- Stops a 620 g battery pack from rattling in its well when the robot climbs or is turned over. Two places, one near each end of the pack.
- Datum: the crest of the pack's outermost cell, 18.8 mm in diameter, at half the cell's length.
- Above it: the lower edge of a plastic fin, 2 mm over the crest, 2.2 mm thick and 37.4 mm long. It runs along the cell, 1.8 mm to one side of the crest.
- The fin comes down from above during assembly, by hand.
- Load: half the pack's weight, 3 N.
- Dry, warm air inside a sealed box.
- 60,000 a year.

A hard contact would either rattle or press on the cell, as the gap varies with the pack's wrapping. A soft pad takes up that variation.

The foam is 3 mm thick in a gap of 2 mm, so the fin sinks in by 1 mm and keeps a light hold. Under 3 N the pressure below the fin's edge is 3 / (37.4 x 2.2) = 0.04 MPa.

The pad is 40 mm long, 1.3 mm more than the fin at each end. It is 16 mm wide, so the fin still lands on it although it stands 1.8 mm off the crest. The corners are rounded by 1 mm.

It is cut from self-adhesive sheet on a steel-rule die. It sticks to the pack, and can't slide away while the fin comes down.

The model, in build123d:

```python
"""Battery pad."""

import math
from build123d import *

PAD_T = 3


def rect(u0, u1, v0, v1, radius=0, far_radius=None):
    far = radius if far_radius is None else far_radius
    return [(u0, v0, radius), (u1, v0, radius), (u1, v1, far), (u0, v1, far)]


def outline(corners, grow=0):
    """A closed sketch line through corners (u, v) or (u, v, fillet radius), offset outward by grow."""
    points = [Vector(*c[:2]) for c in corners]
    hand = math.copysign(1, sum(a.cross(b).Z for a, b in zip(points, points[1:] + points[:1])))
    stops = []
    for k, corner in enumerate(corners):
        a, b = (points[k] - points[k - 1]).normalized(), (points[(k + 1) % len(points)] - points[k]).normalized()
        out = Vector(a.Y + b.Y, -a.X - b.X) * hand / (1 + a.dot(b))
        tip, convex = points[k] + out * grow, math.copysign(1, a.cross(b).Z * hand)
        if len(corner) > 2 and corner[2]:
            radius = max(corner[2] + convex * grow, 0.2)
            reach = radius * math.sqrt((1 - a.dot(b)) / (1 + a.dot(b)))
            stops.append([tip - a * reach, tip - (out - out.normalized()) * radius * convex, tip + b * reach])
        else:
            stops.append([tip])
    edges = []
    for here, ahead in zip(stops, stops[1:] + stops[:1]):
        if len(here) == 3:
            edges.append(Edge.make_three_point_arc(*here))
        if (ahead[0] - here[-1]).length > 1e-6:
            edges.append(Edge.make_line(here[-1], ahead[0]))
    return Wire(edges)


BATTERY_PAD = rect(-8, 8, -20, 20, 1)

with BuildPart() as part:
    extrude(Face(outline(BATTERY_PAD)), PAD_T, dir=(0, 0, 1))

result = part.part
```
